- Closes the rear of a breaker's cylinder and holds the nitrogen that drives its piston. 1,000 a year.
- Datum: joint face with the cylinder, 96 mm wide, from 50 above the axis to 92 below.
- Piston tail: 48 mm diameter, stands 35 mm into the head and moves up to 55 mm further.
- Gas: 16 bar charge, filled with the tail 12 mm further out; peak about 22 bar in a 50 mm stroke; rated 35 bar. Charging valve M14 x 1.5, 16 mm long.
- Seal sleeve rim: 72 mm diameter, 18 mm thick, to be nipped by 0.03 mm.
- Valve sleeve: 40 mm diameter, 57 mm below the axis, pushes back with 20 kN.
- A 19 mm plug head stands 5 mm out of the cylinder, 29 mm to the left (seen from the rear) and 70 mm below.
- An 8 mm dowel stands 10 mm out of the cylinder, 16 mm to the left and 41 mm above.
- Four M16 tie rods at ±33, ±35 mm, 80 kN each.
- Side pads squeeze it with 94 kN, 11 to 76 mm behind the joint.

Gas volume sets the length. A 72 mm chamber, narrowing to 50 mm at the rear, leaves about 570 cm³ beside the tail. The stroke takes 90 cm³ of it. The narrow end keeps metal under the tie rod nuts, and the 18 mm floor gives the gas valve its full thread.

The block is 200 mm long, forged in 42CrMo4, machined, tempered to 30 HRC and ground at the joint and the rim's seat. That seat is 17.97 mm deep, held to ±0.01, because the nip is only 0.03 mm.

A toe 16 mm thick reaches down over the valve sleeve. It bends at about 42 MPa under 20 kN, and a 3 mm radius eases its corner. A recess clears the plug head.

The side squeeze passes through the 14 mm walls above and below the chamber at about 52 MPa. The thinnest wall, 3.6 mm, is between chamber and rod holes.

The part in CadQuery (millimetres):

```python
"""Back head. The origin is on the axis in the rear face; x runs forward to the joint face at 200, y to the left and z up."""

import cadquery as cq

CELL_W, CELL_H, EDGE = 96, 100, 1
BACK_X = 140
CYL_X = 340
BACK_L = CYL_X - BACK_X
BOSS, TOE_L, TOE_R = 92, 16, 3  # valve boss under the cylinder, toe of the back head over it
ROD = 16
ROD_Y = 33
ROD_Z = 35
DOWEL, DOWEL_Y, DOWEL_Z, DOWEL_PLAY = 8, 16, 41, 0.3
GAS_D, GAS_MOUTH, GAS_LEDGE, GAS_DEPTH, POCKET_D, GAS_FLOOR = 72, 66, 10, 152, 50, 18  # the chamber holds 590 cm3 of gas when filled, with the tail 12 mm further out
RIM_D = 72
RIM_L = 18
RIM_NIP = 0.03
WAY_Z = -70
PLUG = 14
PLUG_HEAD = 5
PORT_Y = 29
STUD_L = 16


def step(d, x0, x1):
    return [(x0, d), (x1, d)]


RIM_SEAT = BACK_L - RIM_L + RIM_NIP  # the tie rods clamp the seal sleeve's rim between this ledge and the cylinder
GAS_ROOM = (BACK_L - GAS_DEPTH + 1, BACK_L - RIM_L - GAS_LEDGE)
BACK_BORE = [
    *step(POCKET_D, GAS_FLOOR, BACK_L - GAS_DEPTH),
    *step(GAS_MOUTH, BACK_L - GAS_DEPTH, GAS_ROOM[0]),
    *step(GAS_D, *GAS_ROOM),
    *step(GAS_MOUTH, GAS_ROOM[1], RIM_SEAT),
    *step(RIM_D, RIM_SEAT, BACK_L - 2), (BACK_L, RIM_D + 1.5)]
BACK_SIDE = [(0, CELL_H / 2), (0, -CELL_H / 2), (BACK_L - TOE_L, -CELL_H / 2), (BACK_L - TOE_L, -BOSS), (BACK_L, -BOSS), (BACK_L, CELL_H / 2)]

body = (
    cq.Workplane("XZ")
    .polyline(BACK_SIDE).close()
    .extrude(CELL_W / 2, both=True)
    .edges(cq.selectors.NearestToPointSelector((BACK_L - TOE_L, 0, -CELL_H / 2)))
    .fillet(TOE_R)
    .edges("|X").edges(">Z")
    .chamfer(EDGE)
)

chamber = (
    cq.Workplane("XY")
    .polyline([(GAS_FLOOR, 0), *[(x, d / 2) for x, d in BACK_BORE], (BACK_L, 0)]).close()
    .revolve(360, (0, 0), (1, 0))
)

rod_holes = (
    cq.Workplane("YZ")
    .rarray(2 * ROD_Y, 2 * ROD_Z, 2, 2)
    .circle((ROD + 1) / 2)
    .extrude(BACK_L)
)

# gas valve seat
valve_seat = cq.Workplane("YZ").circle(PLUG / 2).extrude(STUD_L + 2.5)

# A dowel is tight in the cylinder and free in the head.
front = cq.Workplane("YZ", origin=(BACK_L, 0, 0))
dowel_hole = front.center(DOWEL_Y, DOWEL_Z).circle((DOWEL + DOWEL_PLAY) / 2).extrude(-11)

# room for a plug's head
plug_room = front.center(PORT_Y, WAY_Z).circle(21 / 2).extrude(-(PLUG_HEAD + 1))

result = (
    body
    .cut(chamber)
    .cut(rod_holes)
    .cut(valve_seat)
    .cut(dowel_hole)
    .cut(plug_room)
)
```
